A wind turbine's rotor has to be locked by hand for service and storms. You are designing the sliding bolt that does it.

Heights are from the top of the fixed flange. The bolt slides upright, 50 mm from the rotor's axis, in a 12.2 mm hole through that flange (0 to -14), then through a 14 mm hole in the flange below (-14 to -28). Above turns a cover with slots 10 mm wide, from +34 to +40; solid metal closes them at +40. Unlocked, the bolt must clear the cover by at least 2 mm.

An M5 × 0.8 thumb screw enters from outside at -7, with a dog 3.5 mm across. It must hold the bolt in both positions and, backed off two turns, free it without letting it drop out. A 5 × 50 mm pin, pressed in crosswise below the flanges, is the handle.

The locked rotor pulls up to 67 N m. It stands outdoors; 1,500 a year.

At 50 mm radius, 67 N m is 1.34 kN sideways on the bolt's tip. The tip works about 37 mm above the guide, so the 12 mm body bends with 49 N m, or 290 MPa. Ordinary 304 bar would yield; aged 17-4PH has more than twice the strength needed and doesn't rust. It is turned from bar, then milled and cross drilled. The handle's hole, drawn at 5 mm, is reamed to 4.98 mm so that the pin grips.

The nose is 9 mm for the 10 mm slot. An 8 mm stroke takes the tip from 2.5 mm below the cover to 5.5 mm inside it.

One side has a flat 1.3 mm deep and 11.7 mm long, with two dimples 8 mm apart and 1.2 mm deep. The screw's dog sits in a dimple to hold either position. Two turns lift it 1.6 mm, out of the dimple but still 0.9 mm into the flat, whose ends then stop the bolt. At 86 mm long it leaves the handle below both flanges, even when raised.

The part in build123d (millimetres):

```python
"""Lock bolt. It hangs from its tip at z = 0, with its flat toward +X.

Unlocked, the tip is 31.5 above the top of the fixed flange, the brief's datum.
BOSS_BOTTOM, GEN_BOTTOM, BASE_Z, BOLT_TOP and CATCH_Z are heights from a level 81 above that datum.
"""

import math
from build123d import *

UP = (Align.CENTER, Align.CENTER, Align.MIN)
MAST_H = 1000  # to the flange joint
GEN_Z = MAST_H + 95
BOSS_BOTTOM = -41
BOTTOM_COVER_T = 6
GEN_BOTTOM = BOSS_BOTTOM - BOTTOM_COVER_T
BASE_Z = MAST_H - GEN_Z
BASE_T = 14
BOLT_D = 12
BOLT_L = 86
BOLT_TRAVEL = 8
BOLT_NOSE = 9
BOLT_GAP = 2.5
BOLT_TOP, CATCH_Z = GEN_BOTTOM - BOLT_GAP, BASE_Z + BASE_T / 2
HANDLE_D = 5
HANDLE_Z = 7 - BOLT_L
BOLT_FLAT, DIMPLE_D, DIMPLE_DEEP = 1.3, 3.6, 1.2
BOLT_FLAT_L = BOLT_TRAVEL + DIMPLE_D + 0.1


def polar(r, angle, z=0):
    return Vector(r * math.cos(math.radians(angle)), r * math.sin(math.radians(angle)), z)


def radial(r, angle, z):
    """A place whose Z points away from the bolt's axis, with Y upward."""
    return Plane(polar(r, angle, z), x_dir=polar(1, angle + 90), z_dir=polar(1, angle)).location


BOLT_FLAT_SEAT = radial(BOLT_D / 2 - BOLT_FLAT, 0, CATCH_Z - BOLT_TOP - BOLT_TRAVEL / 2)
DIMPLES = [Pos(0, 0, way * BOLT_TRAVEL / 2) * BOLT_FLAT_SEAT for way in (1, -1)]
HANDLE_HOLE = radial(BOLT_D / 2, 90, HANDLE_Z)


def half_section(*corners):
    """The half section of a turned piece, from corners (r, z); a third number rounds the corner, or chamfers it if negative."""
    with BuildSketch(Plane.XZ) as section:
        with BuildLine():
            Polyline([c[:2] for c in corners], close=True)
        make_face()
        for r, z, size in (c for c in corners if len(c) == 3):
            corner = section.vertices().sort_by_distance((r, z, 0))[0]
            if size > 0:
                fillet(corner, size)
            else:
                chamfer(corner, -size)
    return section.sketch


with BuildPart() as part:
    revolve(half_section((0, -BOLT_L), (BOLT_D / 2, -BOLT_L, -1), (BOLT_D / 2, -BOLT_TRAVEL, -0.5), (BOLT_NOSE / 2, -BOLT_TRAVEL, 0.5),
                         (BOLT_NOSE / 2, 0, -1), (0, 0)), Axis.Z)
    with Locations(BOLT_FLAT_SEAT):
        Box(BOLT_D, BOLT_FLAT_L, BOLT_D, align=UP, mode=Mode.SUBTRACT)
    with Locations(*DIMPLES):
        Hole(DIMPLE_D / 2, DIMPLE_DEEP)
    with Locations(HANDLE_HOLE):
        Hole(HANDLE_D / 2)

result = part.part
```
